Three clamps hold each 10 kV porcelain bushing down on a steel pad, and must come off so that a broken porcelain can be changed from outside. With the bushing's axis and the pad's top face as datum, the porcelain's flange is 108 mm in diameter and its top lies 24 mm up once the gasket below is squeezed to 4 mm; the body above it is 70 mm in diameter with a 5 mm radius at its root, and M10 studs, 50 mm tall, stand at 70 mm radius on a pad that reaches out to 94 mm there. Porcelain is brittle and its fired size varies, bare live metal begins 227 mm up and needs 120 mm of air, the site is outdoors, and 3,600 clamps are used a year.

Each clamp bridges from the flange to the pad, with the stud between. The heel stands on the pad 83 mm from the axis and the nose presses on the flange at about 47 mm. With levers of 13 and 23 mm, the porcelain gets 13/36 of the nut's force, about a third, which is kind to a brittle part.

The nose lies 24 mm above the heel, so the clamp sits level when the gasket has its right squeeze. A cheek beside the flange centres the porcelain, with 2 mm of play for its fired size. The nose's tip is rounded by 1 mm.

All these features lie in one profile, so I extrude it in 6063-T6 and saw off 24 mm slices. At 3,600 a year the die pays, and only an 11 mm hole is left to drill. Aluminium needs no paint outdoors. The clamp is 37 mm high, which leaves the stud room for washer and nut and keeps earthed metal far below the live parts.

CAD program (build123d, mm):

```python
"""Bushing claw. The origin is on the stud's axis, 8 mm below the pad's top face; the bushing's axis lies 70 mm toward -x."""

from build123d import *

HV_FLANGE_TOP = 32
HV_SEAT_T = 8
CLAW_W, CLAW_H, CLAW_NOSE, CLAW_CHEEK, CLAW_HEEL, CLAW_LEG = 24, 45, 28, 14, 17, 8
CLEAR = {4: 4.5, 6: 6.6, 10: 11, 12: 13.5, 16: 17.5}


def outline(points, plane=Plane.XY):
    """A closed sketch through (u, v) points; a third number rounds that corner."""
    with BuildSketch(plane) as s:
        Polygon(*[p[:2] for p in points], align=None)
        for u, v, radius in (p for p in points if len(p) == 3):
            fillet(s.vertices().sort_by_distance((u, v, 0))[0], radius)
    return s.sketch


def claw_profile():
    """Its nose bears on the porcelain's flange and its heel on the seat."""
    leg, belly, brow = CLAW_HEEL - CLAW_LEG, HV_FLANGE_TOP - 6, CLAW_H - 6
    return [(-CLAW_NOSE, HV_FLANGE_TOP, 1), (-CLAW_CHEEK, HV_FLANGE_TOP, 1), (-CLAW_CHEEK, belly, 2), (leg, belly, 2), (leg, HV_SEAT_T, 1),
            (CLAW_HEEL, HV_SEAT_T, 1), (CLAW_HEEL, CLAW_H, 6), (-CLAW_CHEEK, CLAW_H, 4), (-CLAW_NOSE, brow, 3)]


with BuildPart() as p:
    extrude(outline(claw_profile(), Plane.XZ), CLAW_W / 2, both=True)
    Hole(CLEAR[10] / 2)

result = p.part
```
